- Closes a benchtop washer's back and carries its connections.
- Datum: chassis top, machine's middle, panel's inner face. Positions (x, z) in mm, seen from the front.
- Chassis: 4.5 holes at x ±40 and ±120, 7.5 ahead.
- Housing opening: 292 wide at the floor, 97 high.
- Mains inlet, 27.1 x 47.1, snaps into 1.5 sheet: (120, 70).
- USB-B socket: (87, 77), M3 threads 14.5 above and below.
- M12 sensor sockets: x -4, 18, 40, 62, z 82.
- M8 hose unions: (-128, 87), (-52, 63), (-52, 87); hoses push on with about 20 N.
- Manifold inside, z 32: M3 threads at x -132 and -54; barbs, 8.1 across, at x -107, -90, -73. Its valve coils reach z 58 to 80.
- Splash wall: M4 threads at (-21, 27), (-21, 87).
- 108 W supply inside: x 14 to 143, z 15 to 45.
- M4 earth stud: (-4, 57).
- Buffer may drip; 1,500 yearly.

The mains inlet decides the sheet: its snaps need 1.5 mm. That is also stiff enough for the hoses. If only 100 mm of width carries a 20 N push at the upper unions, the foot's bend sees 20 x 86 / (100 x 1.5² / 6) = 46 MPa.

- **Process:** a laser cuts the many different openings in one flat blank, without a punching tool, and one bend makes the foot. DC01 bends easily. Its zinc plating resists rust and conducts, which suits the earth stud.
- **Fastening:** 1.5 mm would give an M4 screw only two turns, so the foot has 5.4 mm holes for four pressed-in nuts. Screws come up through the chassis.
- **Outline:** at 300 x 103 mm the panel overlaps the housing's opening by about 4 mm a side at the floor and 6 mm at the top, so no edge shows.
- **Vents:** seven upright slots lie behind the supply and five behind the valve coils, where the heat arises. They are 3 mm wide, too narrow for a finger.
- **Barbs:** 10 mm holes let the manifold's barbs pass freely.

The part in CadQuery (millimetres):

```python
"""Rear panel. z = 0 is the bench, 13 below the chassis top; the panel's inner face lies at y = 442."""

import cadquery as cq

FOOT_H = 10
SHEET, THIN = 3, 1.5
FLOOR = FOOT_H + SHEET
BACK_Y, BACK_W, BACK_TOP, CLINCH = 442, 300, 116, 5.4
BACK_FOOT, BACK_FEET = 15, [(x, 434.5) for x in (-120, -40, 40, 120)]
SPLASH_X = -30
SPLASH_NUT_X = SPLASH_X + 9
SPLASH_TABS = [(SPLASH_NUT_X, z) for z in (40, 100)]
MANIFOLD, MANIFOLD_SIZE = (-140, BACK_Y - 14, 55), (94, 28, 20)  # origin: middle of the top's left edge
VALVES = (33, 50, 67)
MANIFOLD_SCREWS = (8, 86)
PORTS = [(-128, 100), (-52, 76), (-52, 100)]  # waste, vacuum, exhaust
SOCKETS, INLET = [(-4 + 22 * k, 95) for k in range(4)], (120, 83)
USB, USB_SCREWS = (87, 90), (-14.5, 14.5)  # USB-B
PANEL_EARTH = (-4, 70)


def row(count, pitch, middle=0):
    return [middle + (k - (count - 1) / 2) * pitch for k in range(count)]


def angle(width, foot, height, t):
    """A bent angle: the upright's front lies on y = 0, the foot on z = 0 and toward -y."""
    return (
        cq.Workplane("YZ")
        .moveTo(-foot, 0)
        .lineTo(-t, 0)
        .tangentArcPoint((t, 2 * t), relative=False)
        .lineTo(t, height)
        .lineTo(0, height)
        .lineTo(0, 2 * t)
        .tangentArcPoint((-t, t), relative=False)
        .lineTo(-foot, t)
        .close()
        .extrude(width / 2, both=True)
    )


def window(point, width, height):
    """A cutter for a rectangular opening in the upright, its corners rounded to 1."""
    return (
        cq.Workplane("XZ", origin=(0, BACK_Y, 0))
        .center(*point)
        .rect(width, height)
        .extrude(-THIN)
        .edges("|Y")
        .fillet(1)
    )


mx, _, mz = MANIFOLD
mz -= MANIFOLD_SIZE[2] / 2

holes = cq.Workplane("XZ", origin=(0, BACK_Y, 0))
for points, d in ((PORTS, 8.4), (SOCKETS, 12.2), ([(mx + x, mz) for x in VALVES], 10), ([PANEL_EARTH], 4.3), (SPLASH_TABS, 4.5),
                  ([(mx + x, mz) for x in MANIFOLD_SCREWS] + [(USB[0], USB[1] + z) for z in USB_SCREWS], 3.4)):
    holes = holes.pushPoints(points).circle(d / 2)
holes = (
    holes.pushPoints([(x, 48) for x in row(7, 9, 70)] + [(x, 88) for x in row(5, 9, -90)])
    .slot2D(34, 3, 90)
    .extrude(-THIN)
)

feet = cq.Workplane("XY", origin=(0, 0, FLOOR)).pushPoints(BACK_FEET).circle(CLINCH / 2).extrude(THIN)

result = (
    angle(BACK_W, BACK_FOOT, BACK_TOP - FLOOR, THIN)
    .translate((0, BACK_Y, FLOOR))
    .cut(holes)
    .cut(window(INLET, 27.5, 47.5))
    .cut(window(USB, 12, 13))
    .cut(feet)
)
```
